- Carries a steering gearmotor and its angle encoder, and slides to tension the chain.
- It hangs under a 9.5 mm frame plate. Datum: the motor's axis; x toward the steered wheel, y to the rear, in mm.
- The frame plate has a window from x = -60 to 60 and y = -146 to 62. Slots for M8 screws, 12 mm of travel along x, are centred at x = ±40, y = 85 and -165.
- The gearmotor stands in the window, shaft down: 70 mm pilot, four M8 threads on an 85 mm circle at 45°.
- The encoder stands beside it at (0, -112.2): 36 mm pilot, three M4 threads on a 48 mm circle. A toothed belt joins the shafts and needs about 0.7 mm of adjustment.
- The chain pulls 1,650 N along x, 60 mm below the frame plate.
- One run of chain passes under (41, -71) and should be reached from above for oil. 40 a year.

Motor and encoder share one plate, so tensioning the chain doesn't disturb the belt. It measures 140 x 290 mm, enough to lap the window on all sides and reach the four slots.

The pull tips the plate: 1,650 N x 60 mm over screws 80 mm apart gives 1,240 N, or 620 N a screw. Friction also has to hold the plate along the slots, and four tight M8 screws do that several times over. I use 9.53 mm S235, which gives M8 more than seven turns. The screws then go in from above and need no nuts in the chain space.

The motor's bore is 70.4 mm and locates it. The encoder's holes are wide on purpose, 38 mm for the pilot and 5.5 for M4, so it shifts 0.75 mm either way to tension its belt. A 10 mm hole at (41, -71) admits an oil can's spout but keeps fingers from the chain: the steering can start without warning, and the chain would crush them. The chain's top lies about 50 mm below the plate's upper face. ISO 13857 asks for 20 mm behind a round hole of 10 mm, but for 120 mm behind one of 30 mm, which would admit a finger. The battery is still unplugged before oiling, but no finger depends on it. Slack needs no finger either: with its four screws loose, the plate's own slide shows it. The plate is laser cut, tapped, tumbled and zinc plated.

CAD program (FreeCAD, mm):

```python
"""Motor plate."""

import FreeCAD as App
import Part
from FreeCAD import Vector
from math import cos, radians, sin


def grid(du, dv, u=0, v=0):
    """Four points, du and dv to each side of (u, v)."""
    return [(u + a * du, v + b * dv) for a in (1, -1) for b in (1, -1)]


def polar(r, angle):
    return r * cos(radians(angle)), r * sin(radians(angle))


def circle_of(d, count, start=0, u=0, v=0):
    """Points on a bolt circle."""
    return [(u + a, v + b) for a, b in (polar(d / 2, start + 360 * k / count) for k in range(count))]


def shifted(points, u, v):
    return [(a + u, b + v) for a, b in points]


PLATE = 9.53
CLEAR = {3: 3.4, 4: 4.5, 5: 5.5, 6: 6.6, 8: 9, 10: 11, 12: 13.5, 16: 17.5}  # ISO 273 clearance holes
MOTOR_PLATE = (-70, 70, -185, 105)
MOTOR_PLATE_HOLES = grid(40, 125, 0, -40)
OIL_HOLE, OIL_HOLE_AT = 10, (41, -71)  # over the chain's run, to oil it from above; too small for a finger to reach the chain
GEARMOTOR_HOLES = circle_of(85, 4, 45)
GEARMOTOR_PILOT = 70
ENCODER_HOLES = circle_of(48, 3)
ENCODER_PILOT = 36
STEER_BELT = 112.2
BELT_TAKE_UP = 1.5


def patch(u0, u1, v0, v1, r=0):
    """A rectangular plate, its corners rounded to r."""
    plate = Part.makeBox(u1 - u0, v1 - v0, PLATE, Vector(u0, v0, 0))
    if r:
        corners = [e for e in plate.Edges if e.BoundBox.ZLength > PLATE / 2]
        plate = plate.makeFillet(r, corners)
    return plate


def holes(d, points):
    """Cutters for round holes through the plate."""
    return [Part.makeCylinder(d / 2, PLATE + 2, Vector(u, v, -1)) for u, v in points]


cutters = holes(8, MOTOR_PLATE_HOLES)
cutters += holes(GEARMOTOR_PILOT + 0.4, [(0, 0)])
cutters += holes(CLEAR[8], GEARMOTOR_HOLES)
cutters += holes(OIL_HOLE, [OIL_HOLE_AT])
cutters += holes(ENCODER_PILOT + BELT_TAKE_UP + 0.5, [(0, -STEER_BELT)])  # wide holes let the encoder tension its belt
cutters += holes(4 + BELT_TAKE_UP, shifted(ENCODER_HOLES, 0, -STEER_BELT))

result = patch(*MOTOR_PLATE, 10).cut(cutters)
Part.show(result)
```
